This part bolts a small servo motor to its machine, carries the front bearing and closes the stator. Heights z run from the mounting face into the motor.

- Machine: 85 mm square flange, four M6 on a 100 mm circle at 45°, pilot 80 j6 and 2 mm high. Our lathe holds grade 7.
- Bearing 20 x 42 x 12, front face at z = 6.5, held both ways: 905 N radial, 120 N axial.
- The shaft's retaining ring enters from the front, 28.4 mm across when opened. Leave a seat for an optional seal, 20 x 30 x 5.
- Stator face at z = 22.5, with a centring bore 80 H7, 2 deep. Four M4 x 50 cap screws at (±37.5, ±22.5) need 7 mm of thread beyond z = 57.5; no head may touch the machine.
- Coil ends fill 51.5 to 76 mm diameter from z = 14.4. A 45 mm rotor plate spins at z = 22.5.
- 5,000 a year; workshop air and splashes.

Bearing hub, flange and coil room in one piece suit a die casting in A380, machined where it fits.

The bearing seat is K6, with a shoulder in front and a circlip groove behind; a screwed keeper would find no room inside the coils. The hub ends at z = 21.8, 0.7 mm short of the rotor plate. Eight ribs tie it to the wall and stop at z = 13, under the coil ends.

Seat and rear spigot are cut with the shield standing on its pilot, so both share one axis. K6 allows the seat only 0.016 mm, and the lathe's grade 7 spreads over 0.025 mm, so these two need a finer lathe, one that holds grade 6. The pilot itself is j7, short of the j6 asked; it must be turned to j6, which allows 0.019 mm, on that finer lathe too.

Screw heads seat at z = 14.5, in counterbores under pockets that open to the sides. The pockets would nick the pilot, so it has four flats, which leave about half its circle. Two ring grooves in the front face avoid a thick, porous mass; the outer one leaves a 2.8 mm web before the coil room. A 28.6 mm passage behind the 30 mm seal seat admits the opened shaft ring.

The model, in CadQuery:

```python
"""Front shield."""

import math
import cadquery as cq

SIDE = 85
HALF = SIDE / 2
CHANNEL_MOUTH = 27
CHANNEL_LEAN = 12
CHANNEL_R = 5
LOBE_R = 4
LOBE_OUT, LOBE_ASIDE = 37.5, 22.5
SCREW_PLACES = [(a * LOBE_OUT, b * LOBE_ASIDE) for a, b in ((1, 1), (-1, 1), (-1, -1), (1, -1))]
HOUSING_SCREW_PLACES = [(y, x) for x, y in SCREW_PLACES]
M4_CLEAR = 4.5
FRONT_L = 22.5
STACK_REGISTER_D = 80
STACK_SPIGOT_D, STACK_SPIGOT_H = STACK_REGISTER_D - 0.03, 1.7
DRAFT, CORE_DRAFT = 1, 2.5
STOCK = 0.5
WALL = 2.5
RIB, RIB_BLEND = 2, 0.6
CAST_R = 1
LEAD_IN, EDGE = 0.5, 0.3
FRONT_LOBE_CORE_D = 6
WINDING_ROOM_D = 77.5
FLANGE_T, FLANGE_R = 11.5, 6
BOLT_CIRCLE, BOLT_HOLE = 100, 7
PILOT_D, PILOT_H, PILOT_FLAT = 80, 2, 37
FLAT_RELIEF = 0.3
OUTER_GROOVE = (25, 33, 0.7)  # inner radius, outer radius, floor
INNER_GROOVE = (18.3, 23, 3)
GROOVE_RIB_TOP = 1.3
SEAL_SEAT_D, SEAL_SEAT_FLOOR = 30, 4.5  # takes the optional lip seal, 20 x 30 x 5, to ISO 6194-1
SEAL_STOP_D = 28.6  # lets the opened shaft circlip pass
POCKET_W, POCKET_DEPTH = 8.5, 10
TIE_SEAT_D = 7.5
TIE_SEAT_X = 14.5
FRONT_BEARING, FRONT_BEARING_X = (20, 27, 42, 12), 6.5  # bore, inner ring, outside, width
FRONT_BEARING_END = FRONT_BEARING_X + FRONT_BEARING[3]
FRONT_SEAT_D = FRONT_BEARING[2]
FRONT_HUB_D, FRONT_HUB_END, SHOULDER_RELIEF_D, SHOULDER_RELIEF = 48.4, 21.8, 37, 0.5
FRONT_FLOOR, FRONT_RIB_TOP = 3.5, 13
KEEPER_GROOVE_D = 44.5
KEEPER_SLOT = 1.85


def slope(angle):
    return math.tan(math.radians(angle))


def turned(part, angles):
    """Copies of a part, turned about z."""
    return cq.Workplane("XY").newObject([part.rotate((0, 0, 0), (0, 0, 1), angle).val() for angle in angles])


def annular_room(inner, outer, mouth, floor, draft):
    """A cored ring groove: inner to outer at its mouth, narrowing to a rounded floor."""
    lean = abs(floor - mouth) * slope(draft)
    section = (
        cq.Sketch()
        .polygon([(inner, mouth), (inner + lean, floor), (outer - lean, floor), (outer, mouth), (inner, mouth)])
        .vertices(">Y" if floor > mouth else "<Y")
        .fillet(CAST_R)
    )
    return cq.Workplane("XZ").placeSketch(section).revolve(360, (0, 0, 0), (0, 1, 0))


def ribbed_room(inner, outer, mouth, floor, rib_top, angles, draft=CORE_DRAFT):
    """What a core leaves hollow: a ring groove with radial ribs on its floor, blended all round."""
    root = floor + math.copysign(1, floor - mouth)
    lean = abs(rib_top - root) * slope(CORE_DRAFT)
    rib = (
        cq.Workplane("YZ", origin=(inner - 1, 0, 0))
        .polyline([(-RIB / 2 - lean, root), (RIB / 2 + lean, root), (RIB / 2, rib_top), (-RIB / 2, rib_top)])
        .close()
        .extrude(outer - inner + 2)
        .edges("|X")
        .filter(lambda e: abs(e.Center().z - rib_top) < 1e-4)
        .fillet(RIB_BLEND)
    )
    # where the ribs meet the groove: lines on its floor, arcs at the rib tops, and the curves between them
    levels = {"LINE": floor, "CIRCLE": rib_top}
    return (
        annular_room(inner, outer, mouth, floor, draft)
        .cut(turned(rib, angles))
        .edges()
        .filter(lambda e: abs(levels.get(e.geomType(), e.Center().z) - e.Center().z) < 1e-4)
        .fillet(RIB_BLEND)
    )


def body_section():
    root = (CHANNEL_MOUTH + HALF * slope(CHANNEL_LEAN)) / (1 + slope(CHANNEL_LEAN))
    channel = [(HALF, CHANNEL_MOUTH), (root, root), (CHANNEL_MOUTH, HALF)]
    corners = [(x * c - y * s, x * s + y * c) for c, s in ((1, 0), (0, 1), (-1, 0), (0, -1)) for x, y in channel]
    return (
        cq.Sketch()
        .polygon([*corners, corners[0]])
        .vertices("not(<X or >X or <Y or >Y)")
        .fillet(CHANNEL_R)
        .reset()
        .vertices("<X or >X or <Y or >Y")
        .fillet(LOBE_R)
    )


def screw_pockets():
    """Four pockets in front of the screw heads' counterbores, open to the sides."""
    height = POCKET_DEPTH + PILOT_H
    width = POCKET_W + 2 * height * slope(DRAFT)
    return (
        cq.Workplane("XY", origin=(0, 0, -PILOT_H))
        .pushPoints([(x + math.copysign(POCKET_W, x), y) for x, y in SCREW_PLACES])
        .slot2D(2 * POCKET_W + width, width)
        .extrude(height, taper=DRAFT)
    )


def pilot_flats():
    """The pilot's flats, which clear the tie screws."""
    r = PILOT_D / 2 + STOCK + 0.1
    half_chord = math.sqrt(r**2 - PILOT_FLAT**2)
    flat = (
        cq.Workplane("XY", origin=(0, 0, -PILOT_H))
        .moveTo(PILOT_FLAT, -half_chord)
        .threePointArc((r, 0), (PILOT_FLAT, half_chord))
        .close()
        .extrude(PILOT_H + FLAT_RELIEF)
    )
    return turned(flat, [math.degrees(math.atan2(y, x)) for x, y in SCREW_PLACES])


def lobe_cores(face):
    """The deep hollows that thin the four lobes without screws."""
    depth = face - WALL
    tip = FRONT_LOBE_CORE_D / 2 - depth * slope(CORE_DRAFT)
    core = cq.Solid.makeCone(tip, FRONT_LOBE_CORE_D / 2, depth, cq.Vector(0, 0, WALL))
    return cq.Workplane("XY").pushPoints(HOUSING_SCREW_PLACES).eachpoint(lambda place: core.moved(place))


back, top = FRONT_L + STOCK, FRONT_L + STACK_SPIGOT_H + STOCK
seat_r, groove_r = FRONT_SEAT_D / 2, KEEPER_GROOVE_D / 2

flange = (
    cq.Workplane("YX", origin=(0, 0, FLANGE_T))
    .placeSketch(cq.Sketch().rect(SIDE, SIDE).vertices().fillet(FLANGE_R))
    .extrude(FLANGE_T, taper=DRAFT)
)
body = (
    cq.Workplane("XY", origin=(0, 0, FLANGE_T))
    .placeSketch(body_section())
    .extrude(FRONT_L - FLANGE_T, taper=DRAFT)
)
pilot = cq.Workplane("XY").circle(PILOT_D / 2).extrude(-PILOT_H).faces("<Z").edges().chamfer(EDGE)
spigot = (
    cq.Workplane("XY", origin=(0, 0, FRONT_L))
    .circle(STACK_SPIGOT_D / 2)
    .extrude(STACK_SPIGOT_H)
    .faces(">Z")
    .edges()
    .chamfer(EDGE)
)

# seal seat and its stop, bearing seat, the groove of its circlip and the hub's end
bore = (
    cq.Workplane("XZ")
    .polyline([
        (0, -PILOT_H), (SEAL_SEAT_D / 2 + EDGE, -PILOT_H), (SEAL_SEAT_D / 2, EDGE - PILOT_H), (SEAL_SEAT_D / 2, SEAL_SEAT_FLOOR),
        (SEAL_STOP_D / 2, SEAL_SEAT_FLOOR), (SEAL_STOP_D / 2, FRONT_BEARING_X - SHOULDER_RELIEF),
        (SHOULDER_RELIEF_D / 2, FRONT_BEARING_X - SHOULDER_RELIEF), (SHOULDER_RELIEF_D / 2, FRONT_BEARING_X), (seat_r, FRONT_BEARING_X),
        (seat_r, FRONT_BEARING_END), (groove_r, FRONT_BEARING_END), (groove_r, FRONT_BEARING_END + KEEPER_SLOT), (seat_r, FRONT_BEARING_END + KEEPER_SLOT),
        (seat_r, FRONT_HUB_END - LEAD_IN), (seat_r + LEAD_IN, FRONT_HUB_END), (FRONT_HUB_D / 2 + 1, FRONT_HUB_END),
        (FRONT_HUB_D / 2 + 1, top), (0, top)])
    .close()
    .revolve(360, (0, 0, 0), (0, 1, 0))
)

shield = (
    flange.union(body)
    .union(pilot)
    .union(spigot)
    .cut(pilot_flats())
    .cut(screw_pockets())
    # the two ring grooves of the front face, the inner one with four ribs
    .cut(annular_room(*OUTER_GROOVE[:2], -PILOT_H, OUTER_GROOVE[2], 8))
    .cut(ribbed_room(*INNER_GROOVE[:2], -PILOT_H, INNER_GROOVE[2], GROOVE_RIB_TOP, range(45, 360, 90), 4))
    # the room for the coil ends, and the ribbed bearing hub
    .cut(ribbed_room(FRONT_HUB_D / 2, WINDING_ROOM_D / 2, top, FRONT_FLOOR, FRONT_RIB_TOP, range(0, 360, 45)))
    .cut(bore)
    .cut(lobe_cores(back))
    .cut(cq.Workplane("XY").polarArray(BOLT_CIRCLE / 2, 45, 360, 4).circle(BOLT_HOLE / 2).extrude(FLANGE_T))
    .cut(cq.Workplane("XY").pushPoints(SCREW_PLACES).circle(TIE_SEAT_D / 2).extrude(TIE_SEAT_X))
    .cut(cq.Workplane("XY").pushPoints(SCREW_PLACES).circle(M4_CLEAR / 2).extrude(FRONT_L))
)

result = shield
```
